Fixed on the shaft of a small servo motor, this gear drives the first wheel of the train at up to 30,500 rpm and 21 mN·m, slowing it 6.125 times. Heights count from the motor's mounting face: the shaft steps down at 1.6 mm to a knurled end of 1.2 mm diameter that stops at 3.4 mm, a fixed roof stands at 3.8 mm, and the steel wheel, with 49 teeth of module 0.3 and 20° and 15.1 mm over its tips, runs 8.6 mm away between 2.3 and 3.1 mm. The room round the shaft is 4.8 mm wide, the gears are greased, and 20,000 are needed a year.

The ratio against 49 teeth asks for 8. So few teeth would be undercut at 20°, so the profile is shifted outward by 0.5 module, which nearly removes the undercut and thickens the roots. The tips are cut back to 3.2 mm.

The tooth force is small: 21 mN·m at a 1.21 mm working radius is about 17 N. Brass carries that, turns and hobs quickly from bar, and runs well on a steel wheel.

The bore is 1.15 mm for a press on the 1.2 mm knurl, and leaves 0.4 mm of metal under the tooth roots. One end is chamfered 0.1 mm to start the press. At 1.8 mm long the pinion fills the knurled end from step to tip. It overlaps the wheel by 0.7 mm below and 0.3 mm above, so neither needs axial adjustment.

CAD program (build123d, mm):

```python
"""Motor pinion. z = 0 is its chamfered end, which stands on the shaft's step, 1.6 above the motor's mounting face."""

from collections import namedtuple
from math import acos, cos, degrees, pi, radians, sin, tan
from build123d import *

EDGE = 0.1
OUTPUT_X = -10
STAGE_1 = 0.3, 20, (8, 49), 0.5, 3.2, 0.05
CENTRE_X = OUTPUT_X + 10.3
MOTOR_X = CENTRE_X + 8.6
MOTOR_PINION_FACE = 1.8
Gear = namedtuple("Gear", "module angle teeth shift tip_d thinning")
MOTOR_PINION_BORE = 1.15
UP = (Align.CENTER, Align.CENTER, Align.MIN)


def polar(radius, angle):
    return radius * cos(radians(angle)), radius * sin(radians(angle))


def involute(angle):
    return tan(angle) - angle


def gear_pair(stage, centres):
    """A stage's pinion, and its wheel with the shift that this centre distance asks for."""
    module, angle, (few, many), shift, tip_d, backlash = stage
    pressure = radians(angle)
    working = acos(module * (few + many) / 2 * cos(pressure) / centres)
    wheel_shift = round((few + many) * (involute(working) - involute(pressure)) / 2 / tan(pressure) - shift, 3)
    wheel_tip_d = round(module * (many + 2 + 2 * wheel_shift), 1)
    return Gear(module, angle, few, shift, tip_d, backlash / 2), Gear(module, angle, many, wheel_shift, wheel_tip_d, backlash / 2)


MOTOR_PINION, WHEEL_1 = gear_pair(STAGE_1, MOTOR_X - CENTRE_X)


def half_tooth(gear, radius):
    """Half the angle that an involute tooth spans at this radius, in degrees."""
    pitch, pressure = gear.module * gear.teeth / 2, radians(gear.angle)
    thickness = gear.module * (pi / 2 + 2 * gear.shift * tan(pressure)) - gear.thinning
    return degrees(thickness / 2 / pitch + involute(pressure) - involute(acos(min(pitch * cos(pressure) / radius, 1))))


def gear_outline(gear, z=0.0):
    """Involute spur teeth, the first one on +x."""
    tip, root = gear.tip_d / 2, gear.module * (gear.teeth / 2 + gear.shift - 1.25)
    foot = max(root, gear.module * gear.teeth / 2 * cos(radians(gear.angle)))
    flank = [(r, half_tooth(gear, r)) for r in (foot, (foot + tip) / 2, tip)]
    step, edges = 360 / gear.teeth, []
    for middle in (k * step for k in range(gear.teeth)):
        rise = [polar(r, middle - half) for r, half in flank]
        fall = [polar(r, middle + half) for r, half in reversed(flank)]
        gap = [polar(root, middle + turn) for turn in (flank[0][1], step / 2, step - flank[0][1])]
        arcs = [rise, [rise[-1], polar(tip, middle), fall[0]], fall, gap]
        edges += [Edge.make_three_point_arc(*points) for points in arcs]
        if foot > root:
            edges += [Edge.make_line(fall[-1], gap[0]), Edge.make_line(gap[-1], polar(foot, middle + step - flank[0][1]))]
    with BuildSketch(Plane.XY.offset(z)) as outline:
        add(Face(Wire(edges)))
    return outline.sketch


def seat(diameter, depth, lead_in):
    """The room of a round seat with a chamfered mouth, from z = 0 up."""
    with BuildPart() as room:
        Cylinder(diameter / 2, depth, align=UP)
        Cone(diameter / 2 + lead_in, diameter / 2, lead_in, align=UP)
    return room.part


with BuildPart() as part:
    extrude(gear_outline(MOTOR_PINION), amount=MOTOR_PINION_FACE)
    add(seat(MOTOR_PINION_BORE, MOTOR_PINION_FACE, EDGE), mode=Mode.SUBTRACT)

result = part.part
```
